Hinged cover over the heated, orbiting platform of a bench shaker. Datum in mm: hinge axis, x along it, y rearward, z up, lid shut.
- The platform's tray sweeps x ±111, y -173 to -16, up to z 18.
- Two push-in bumpers, 1.5 thick with 4 mm stems, rest on the deck (z 5) at the front corners.
- Heated liner 221 x 167 x 2, underside at z 42: M3 at (±104, -14.5) and (±104, -167.5). Keep 7 above it for heater and foam.
- Hinge leaves, 40 wide at x ±78, reach z 20 and bolt to a steel strip inside the rear, its face 5.5 in front of the axis, with M3 studs at x ±62 and ±102, z 27.
- Front handle: M3, 96 apart, z 28.5.
- Opened 100°, it meets 10 mm pads at x ±42, z 18, 114 N each.
- Top under z 69; 50 °C, but 65 °C where the liner is held; ethanol.
- 2,000 a year; no moulds with side pieces.

At 2,000 a year a simple mould pays, so the lid is one ABS box, 236 mm wide and 47 mm high. Every wall leans so that it leaves an open-and-shut tool: sides 6°, front 10°, rear 1.5°. The sides still clear the moving tray by 3.3 mm.

Walls are 2.5 mm, but the rear is 3.5 mm because it carries the hinges and meets the stops. Each pad presses it with 114 / 78.5 = 1.5 MPa, and the steel strip backs it there. Two openings, about 42 mm wide, let the hinge leaves reach that strip. They run out at the rim, so the mould forms them without side pieces. The holes for studs and handle lie across the mould's travel and are drilled afterwards.

Four bosses under the roof take heat-set M3 inserts and hold the liner 7 mm below it. They meet the liner at 65 °C, and ABS softens only near 95 °C. Two more in the front corners have 4 mm sockets for the bumpers. The rim stands at z 6.5, so the 1.5 mm bumpers meet the deck.

The model, in FreeCAD:

```python
"""Lid."""

import math
import FreeCAD as App
import Part
from FreeCAD import Vector


def cos(degrees): return math.cos(math.radians(degrees))


def tan(degrees): return math.tan(math.radians(degrees))


def both(*points): return [(side * x, *rest) for x, *rest in points for side in (-1, 1)]


def at(places, z): return [Vector(x, y, z) for x, y in places]


X_AXIS = Vector(1, 0, 0)
M3_CLEAR = 3.4
SHEET, DRAFT = 2, 1.5
HINGE_L = 40
HINGE_W = 40
HINGE_K = 11
HINGE_X, HINGE_LEAF, HINGE_R = 78, HINGE_W / 2, HINGE_K / 2
LID_W, LID_L, LID_RIM, LID_TOP = 236, 185, 6.5, 53.5  # shut, its sides stand 3 clear of the orbiting tray
LID_WALL, LID_LEAN, LID_TAPER, LID_R = 2.5, 10, 6, 5
BACK_WALL = 3.5  # carries the hinges and meets the stops
RESTS = both((LID_W / 2 - LID_R / cos(LID_TAPER), LID_R / cos(LID_LEAN) - LID_L))
REST_BOSS, REST_STEM, REST_STEM_L = 7.5, 4, 5
LINER_Y = -91
LINER_Z = 42
LINER_HOLES = both((104, -76.5), (104, 76.5))
HANDLE_Z = 28.5
HANDLE_SPAN = 96
HANDLE_HOLES = both((HANDLE_SPAN / 2, 0))
STRIP_HOLES = both((62, 27), (102, 27))
# inside of the rear wall, z into the lid
LID_BACK = (App.Placement(Vector(0, 0, 0), App.Rotation(X_AXIS, DRAFT))
            * App.Placement(Vector(0, -HINGE_R, 0), App.Rotation(X_AXIS, 90)))
LID_FRONT = (App.Placement(Vector(0, -LID_L, LID_RIM), App.Rotation(X_AXIS, 90 - LID_LEAN))
             * App.Placement(Vector(0, (HANDLE_Z - LID_RIM) / cos(LID_LEAN), 0), App.Rotation()))


def lid_form(inset):
    back = ((0 if inset else BACK_WALL) - HINGE_R) / cos(DRAFT) - LID_RIM * tan(DRAFT)
    front = inset / cos(LID_LEAN) - LID_L
    side = LID_W / 2 - inset
    top = LID_TOP - inset
    height = top - LID_RIM
    top_side = side - height * tan(LID_TAPER)
    # the wedge rises along y, then is stood up along z
    form = Part.makeWedge(
        -side, LID_RIM, -back, -back + height * tan(DRAFT), -top_side,
        side, top, -front, -front - height * tan(LID_LEAN), top_side,
    ).rotated(Vector(0, 0, 0), X_AXIS, 90)
    edges = [e for e in form.Edges if e.CenterOfMass.z > LID_RIM + 1]  # all but the rim
    return form.makeFillet(LID_R - inset, edges)


def lid_moulding():
    seat, ceiling = LINER_Z + SHEET, LID_TOP - LID_WALL
    bosses, holes = [], []
    for p in at([(x, LINER_Y + y) for x, y in LINER_HOLES], seat):
        bosses.append(Part.makeCone(3.7, 3.9, ceiling - seat, p))
        holes.append(Part.makeCone(2, 1.96, 4, p))  # seat of an M3 insert, whose knurl melts into it
        holes.append(Part.makeCone(1.9, 1.8, ceiling - seat, p))
    for p in at(RESTS, LID_RIM):
        bosses.append(Part.makeCone(REST_BOSS / 2, REST_BOSS / 2 + 0.45, ceiling - LID_RIM, p))  # runs out in the leaning corner
        holes.append(Part.makeCone(REST_STEM / 2, REST_STEM / 2 - 0.1, REST_STEM_L + 1, p))
    for p in at(RESTS, LID_RIM + REST_STEM_L + 1):
        holes.append(Part.makeCone(REST_STEM / 2 - 0.1, 0.7, 2 * REST_STEM_L, p))
    room = lid_form(LID_WALL).cut(bosses).fuse(holes).removeSplitter()

    lid = lid_form(0).cut(room)
    half = (HINGE_L + 2.5) / 2
    top_half = half - HINGE_LEAF / tan(88)
    for x, z in both((HINGE_X, HINGE_LEAF + 0.5)):  # the hinges reach the steel strip here
        profile = Part.makePolygon([
            Vector(x - half, 0, z - HINGE_LEAF),
            Vector(x + half, 0, z - HINGE_LEAF),
            Vector(x + top_half, 0, z),
            Vector(x - top_half, 0, z),
            Vector(x - half, 0, z - HINGE_LEAF),
        ])
        lid = lid.cut(Part.Face(profile).extrude(Vector(0, -2 * HINGE_R, 0)))
    return lid


lid = lid_moulding()
for plane, places in ((LID_BACK, STRIP_HOLES), (LID_FRONT, HANDLE_HOLES)):
    down = plane.Rotation.multVec(Vector(0, 0, -1))
    for p in at(places, 0):
        lid = lid.cut(Part.makeCylinder(M3_CLEAR / 2, BACK_WALL + 1, plane.multVec(p), down))

result = lid.removeSplitter()
Part.show(result)
```
